- Closes the gap between a sweeper's fixed baffle and the front wall of its litter bucket, so that the dust fan draws through the brush opening and not through this gap.
- Datum: the baffle's flat rear face, y = 0. The seal is fixed to it.
- The bucket arrives almost horizontally. When home, its front wall stands at y = 29.8 at a height of 192 mm above the road, and at y = 27.0 at 210 mm, where the wall ends.
- Side walls stand 600 mm apart.
- Above 212 mm other seals begin.
- The bucket leaves and returns several times a day, dusty and often wet.
- One per machine, 200 a year.

A soft strip suits a welded bucket that never comes home to quite the same place. I cut it from 20 mm foam sheet with a knife die and bond its edge to the baffle.

It stands 39.25 mm out from the baffle. The leaning bucket wall presses it to 29.8 mm at the bottom and 27 mm at the top, which is 24 to 31 % of its depth. That leaves several millimetres of squeeze in hand if the bucket stops short.

The sheet's 20 mm becomes the height, from 192 to 212 mm. The bucket's wall therefore meets it over 18 mm, and its top edge stays just inside the foam. The length is the full 600 mm between the side walls, so no gap remains at the ends. The corners have a 2 mm radius.

CAD program (build123d, mm):

```python
"""Hopper seal. On the baffle's rear face, for the bucket's front.

Here that face lies at y = 229.75, and z = 0 is the seal's underside, 192 above the road.
"""

from build123d import *

def rounded(corners, r):
    with BuildSketch() as outline:
        Polygon(*corners, align=None)
        fillet(outline.vertices(), r)
    return outline.sketch


def oblong(x0, x1, y0, y1, r=5):
    return rounded([(x0, y0), (x1, y0), (x1, y1), (x0, y1)], r)


TUBE = 40
RAIL_X = 280
WALL_X = RAIL_X + TUBE // 2
HOOD_T = 1.5
BAFFLE_Y = 229
SEAL_T = 20
t = SEAL_T
outlines = oblong(-WALL_X, WALL_X, BAFFLE_Y + HOOD_T / 2, BAFFLE_Y + 40, 2)
holes = ()
openings = ()

with BuildPart() as part:
    with BuildSketch():
        add(outlines)
        for d, centres in holes:
            with Locations(*centres):
                Circle(d / 2, mode=Mode.SUBTRACT)
        for opening in openings:
            add(opening, mode=Mode.SUBTRACT)
    extrude(amount=t, dir=(0, 0, 1))

result = part.part
```
